A wheel's gearmotor must come out sideways through a slot in the axle's leg. This part holds the gearmotor to the leg's outer face. Datum: wheel axis, on that face.

- Gearmotor: 60 mm square, pilot Ø50 x 3, four M5 threads on Ø70 at 45°, 12 deep.
- Leg: 6 mm thick, 104 wide, lower edge 32 below the axis; its bend begins 51 above. The slot is 60.6 wide and reaches 30 above the axis.
- M5 threads in the leg: 42 either side of the axis, at heights -22, 10 and 42.
- The turning wheel's inner face is 12 mm from the leg, and its middle 45 mm.
- Wheel load 1.5 kN, drive torque up to 34 N m.
- Indoor use; 160 a year.

The 12 mm beside the wheel decides the thickness. A 6 mm plate and 5 mm screw heads leave 1 mm of running clearance. Flat S235, laser-cut and zinc-plated, needs no further machining.

The wheel load acts 45 mm out, so it brings 68 N m. Taken about the plate's upper edge, the lower pair of screws is 72 mm away and shares at most 0.94 kN.

A Ø50.3 bore centres the gearmotor on its pilot. All ten screw holes are Ø6, so pilot and screws do not fight over position. The plate is 100 mm wide and runs from 32 below the axis to 50 above it. That keeps it 1 mm short of the leg's bend and flush with its lower edge. The corners have R5.

CAD program (OpenSCAD, mm):

```openscad
// Motor plate. It holds a gearmotor by its pilot, and is screwed to a leg of the bridge from outside

$fn = 96;

CLEAR_5 = 5.5;  // ISO 273, medium
BRIDGE_LOW = -32;
GEARBOX_PILOT = 50;
GEARBOX_PCD = 70;
MOTOR_PLATE_W = 100;
MOTOR_PLATE_TOP = 50;
MOTOR_PLATE_T = 6;
MOTOR_PLATE_R = 5;
MOTOR_PLATE_SPOTS = grid([-42, 42], [-22, 10, 42]);
GEARBOX_SPOTS = ring_of(GEARBOX_PCD, 4, 45);

function ring_of(pcd, count, start = 0) =
    [for (k = [0 : count - 1]) polar(pcd / 2, start + 360 * k / count)];

function polar(radius, angle) = [radius * cos(angle), radius * sin(angle)];

function grid(xs, ys) = [for (x = xs, y = ys) [x, y]];

// Round holes, to be cut from a profile.
module pierce(spots, d) {
    for (spot = spots)
        translate(spot)
            circle(d = d);
}

module between(x0, x1, y0, y1) {
    translate([x0, y0])
        square([x1 - x0, y1 - y0]);
}

module outline() {
    difference() {
        offset(r = MOTOR_PLATE_R)
            offset(delta = -MOTOR_PLATE_R)
                between(-MOTOR_PLATE_W / 2, MOTOR_PLATE_W / 2, BRIDGE_LOW, MOTOR_PLATE_TOP);
        pierce([[0, 0]], GEARBOX_PILOT + 0.3);
        pierce(concat(GEARBOX_SPOTS, MOTOR_PLATE_SPOTS), CLEAR_5 + 0.5);
    }
}

linear_extrude(height = MOTOR_PLATE_T)
    outline();
```
